Design the piece that keeps the end turns off the steel at each end of a stator.

- Datum: motor axis and the stack's end face.
- Stack: twelve teeth, 2.4 mm wide. Slots between them are 1.5 mm wide at the mouth, 3.57 mm at 11.3 mm from the axis and 6.3 mm at their floor, 16.4 mm from it.
- Slot liners, 0.2 mm thick, stand 1.5 mm out of the stack and can locate the piece.
- Coils lie between 11.7 and 16 mm from the axis. Their end turns build up to 2.2 mm high at the outside and 1 mm at the inside, and mustn't slip off either way.
- At one end a ring board, 34.2 mm across, must rest 4.5 mm above the stack.
- Bracket round it: 34.8 mm bore, 6 mm deep. The 20 mm rotor passes through.
- Class F winding, flame-retardant material wanted.
- 24,000 a year.

One moulding in PBT-GF30 V0 serves both ends: it is stiff, flame retardant and fills thin walls.

A 1.5 mm plate repeats the stack's slots, so the projecting liners locate it and the coils never touch a steel edge. Its 21.1 mm bore clears the rotor.

Two fences hold the end turns. Outside, a 0.8 mm wall rises to 4.5 mm above the stack. The coils reach 1.5 + 2.2 = 3.7 mm, so the wall also carries the ring board clear of them. Inside, each tooth has a tab as wide as the tooth, ending 4 mm above the stack, so it doesn't narrow the needle's way into the slots. Wall and tabs taper by 0.6° and leave the mould along the axis.

The outside is 34.6 mm, which leaves at least 0.1 mm to the bracket. The gate's mark on the rim therefore has to be trimmed flush.

The model, in CadQuery:

```python
"""End insulator."""

import math
import cadquery as cq

SLOTS, STATOR_BORE, TOOTH_W = 12, 20.8, 2.4
SLOT_PITCH = 360 / SLOTS
SLOT_MOUTH, SLOT_NECK, SLOT_SHOULDER, SLOT_FLOOR, SLOT_R = 1.5, 10.9, 11.3, 16.4, 0.6
INSULATOR_D, INSULATOR_WALL, INSULATOR_T, INSULATOR_H = 34.6, 0.8, 1.5, 4.5
TAB_AT, TAB_H = 10.7, 4


def lean(height, angle):
    return height * math.tan(math.radians(angle))


def slot_half_width(radius, inset=0):
    """Half the slot's width between two parallel-sided teeth, at that distance along the slot."""
    return lean(radius, SLOT_PITCH / 2) - (TOOTH_W / 2 + inset) / math.cos(math.radians(SLOT_PITCH / 2))


def slot_points():
    """One slot along +x, open to the bore."""
    side = [(STATOR_BORE / 2 - 1, SLOT_MOUTH / 2), (SLOT_NECK, SLOT_MOUTH / 2), (SLOT_SHOULDER, slot_half_width(SLOT_SHOULDER)),
            (SLOT_FLOOR, slot_half_width(SLOT_FLOOR))]
    return [(u, -v) for u, v in side] + side[::-1]


slot = (
    cq.Workplane("XY")
    .polyline(slot_points()).close()
    .extrude(INSULATOR_T)
    .edges("|Z and >X").fillet(SLOT_R)
)
slots = (
    cq.Workplane("XY")
    .polarArray(0, SLOT_PITCH / 2, 360, SLOTS)
    .eachpoint(lambda loc: slot.val().moved(loc))
)
insulator = (
    cq.Workplane("XY")
    .circle(INSULATOR_D / 2)
    .circle(TAB_AT - 0.15)
    .extrude(INSULATOR_T)
    .cut(slots)
)

# The outer wall and a tab on each tooth keep the end turns in place
wall, slope = INSULATOR_D / 2, lean(INSULATOR_H - INSULATOR_T, 0.6)
outer_wall = (
    cq.Workplane("XZ")
    .polyline([(wall - INSULATOR_WALL - 2 * slope, INSULATOR_T), (wall, INSULATOR_T), (wall - slope, INSULATOR_H),
               (wall - slope - INSULATOR_WALL, INSULATOR_H)])
    .close()
    .revolve(360, (0, 0, 0), (0, 1, 0))
)
tab_t = INSULATOR_WALL + 0.06
tabs = (
    cq.Workplane("XY", origin=(0, 0, INSULATOR_T))
    .polarArray(TAB_AT + tab_t / 2, 0, 360, SLOTS)
    .rect(tab_t, TOOTH_W)
    .extrude(TAB_H - INSULATOR_T, taper=0.6)
)

result = insulator.union(outer_wall).union(tabs)
```
